A robot's swing motor works hardest and needs forced air. A fan stands behind it, and this part leads the air along the motor's sides. Datum: the motor's axis and the plane of four standoff ends, z away from the motor.

- Standoffs: M5, on a 150 circle at 0, 90, 180 and 270°, ending at z 0. The fan's screws pass through this part into them.
- Fan: 172 across, blowing toward the motor through a 138 bore.
- Motor: an octagon 172 across flats, with a flat at 0° and its back end at z -90.8; an encoder cap of the same width stands on it, up to z -75, with a dome 128 across on to z -15.
- Leave an even gap of about 10 round the motor for the air.
- Flame-retardant; dusty air.
- 400 a year.

Air has to turn from a round fan to the flats of an octagonal motor. An octagonal hood with a round hole in its roof does this in one piece, and moulding makes it with a thin, smooth wall. PC-ABS V0 meets the need for flame resistance.

The hood is 200 across flats with walls of 3. That leaves (194 - 172) / 2 = 11 round the motor. It is 96 high, so its rim reaches 2 past the motor's back end, and the air leaves along the motor's sides.

The roof is clamped between fan and standoffs, so it carries no load in bending. But each standoff is only 8 across flats and bears on 30 mm² round its hole. An M5 screw's usual 5.5 N m gives 5500 N, or about 180 MPa, and would crush the plastic. So the fan's screws are tightened to 0.5 N m above their running torque: 0.5 / (0.2 x 0.005) = 500 N, or 17 MPa. A nylon patch on their threads keeps them from working loose, since liquid thread locker can crack PC-ABS under load. The roof's hole matches the fan's 138 bore. Four flutes are sunk in alternate sides. The walls have 1.5° of draft toward the roof, and the gate sits on the free rim, away from the fan's seat.

The model, in build123d:

```python
"""Fan shroud. z runs from the free rim toward the fan; the brief's z 0, the standoff ends, is the roof's underside at z 93 here."""

import math
from collections import namedtuple
from functools import cache
from build123d import *

DRAFT = 1.5
SLOPE = math.tan(math.radians(DRAFT))
CLEAR = {3: 3.4, 4: 4.5, 5: 5.5, 6: 6.6, 8: 9, 10: 11, 12: 13.5, 16: 17.5, 20: 22}


def polar(radius, angle, about=(0, 0)):
    return about[0] + radius * math.cos(math.radians(angle)), about[1] + radius * math.sin(math.radians(angle))


def ring_of(d, count, start=0, about=(0, 0)):
    return [polar(d / 2, start + k * 360 / count, about) for k in range(count)]


def regular(across, sides, radius, turn=0, about=(0, 0)):
    return [(*p, radius) for p in ring_of(across / math.cos(math.pi / sides), sides, turn + 180 / sides, about)]


def outline(corners, inset=0.0, z=0.0):
    """A closed wire of lines and arcs through corners (x, y, radius), moved inward by inset."""
    spots = [Vector(c[0], c[1], z) for c in corners]
    sense = math.copysign(1, sum(a.cross(b).Z for a, b in zip(spots, spots[1:] + spots[:1])))
    bends = []
    for k, spot in enumerate(spots):
        into, out = (spot - spots[k - 1]).normalized(), (spots[(k + 1) % len(spots)] - spot).normalized()
        turn = math.atan2(into.cross(out).Z, into.dot(out))
        spot = spot + Vector(0, 0, sense).cross(into + out).normalized() * (inset / math.cos(turn / 2))
        radius = corners[k][2] - inset * math.copysign(1, turn * sense) if corners[k][2:] and corners[k][2] else 0
        run = radius * math.tan(abs(turn) / 2)
        crown = spot + (out - into).normalized() * radius * (1 / math.cos(turn / 2) - 1) if radius else None
        bends.append((spot - into * run, crown, spot + out * run))
    edges = []
    for (start, crown, end), following in zip(bends, bends[1:] + bends[:1]):
        if crown is not None:
            edges.append(Edge.make_three_point_arc(start, crown, end))
        if (following[0] - end).length > 1e-6:
            edges.append(Edge.make_line(end, following[0]))
    return Wire(edges)


def turned(profile):
    """A solid of revolution about z through corners (radius, z, rounding)."""
    return Solid.revolve(Plane.XZ * Face(outline(profile)), 360, Axis.Z)


def slab(corners, z0, z1, parting, edge=0):
    """A cast plate: the outline lies at the parting, both halves have draft, and the rims are rounded by edge."""
    levels = sorted({z0, parting, z1})
    solid = Solid.make_loft([outline(corners, abs(z - parting) * SLOPE, z) for z in levels], ruled=True)
    rims = [e for z in (z0, z1) if z != parting for e in solid.edges() if abs(e.center().Z - z) < 1e-4]
    return solid.fillet(edge, rims) if edge else solid


def puck(d, z0, z1, parting, edge=0, at=(0, 0)):
    """A round cast boss, d across at the parting."""
    rim = [(d / 2 - abs(z - parting) * SLOPE, z, edge * (z != parting)) for z in sorted({z0, parting, z1})]
    return Pos(*at) * turned([(0, z0), *rim, (0, z1)])


Motor = namedtuple("Motor", "square flange pilot bolts screw shaft shaft_l rotor stator brake encoder band cap cap_af cap_bolts plug")
MAIN_MOTOR = Motor(174, 18, 114.3, 200, 12, 35, 79, 100, 168, 215, 275, 230, 290, 172, 150, 40)


def sized(points, d):
    return [(*p, d) for p in points]


CAP_WALL = 3
CAP_FILLET = CAP_WALL / 2
SHROUD_AF = 200
SHROUD_H = 96
FAN_BORE = 138


def cap_screws(motor):
    return ring_of(motor.cap_bolts, 4 if motor.square > 150 else 2)


def shroud_flutes(grown):
    return [puck(24 + 2 * grown, 30 - grown, SHROUD_H + 5, SHROUD_H + 5, 4 + grown, at) for at in ring_of(SHROUD_AF + 8, 4, 45)]


@cache
def shroud_outside():
    with BuildPart() as outside:
        add(slab(regular(SHROUD_AF, 8, 14), 0, SHROUD_H, 0, 6))
        add(shroud_flutes(0), mode=Mode.SUBTRACT)
        fillet(outside.edges(Select.NEW), CAP_FILLET + CAP_WALL)
    return outside.part


@cache
def shroud_inside():
    roof = SHROUD_H - CAP_WALL
    with BuildPart() as inside:
        add(slab(regular(SHROUD_AF - 2 * CAP_WALL, 8, 11), 0, roof, 0, 3))
        add(shroud_flutes(CAP_WALL), mode=Mode.SUBTRACT)
        fillet(inside.edges(Select.NEW), CAP_FILLET)
        add([puck(d, roof, SHROUD_H, roof, 0, (x, y)) for x, y, d in [(0, 0, FAN_BORE), *sized(cap_screws(MAIN_MOTOR), CLEAR[5] + 0.2)]])
    return inside.part


with BuildPart() as shroud:
    add(shroud_outside())
    add(shroud_inside(), mode=Mode.SUBTRACT)

result = shroud.part
```
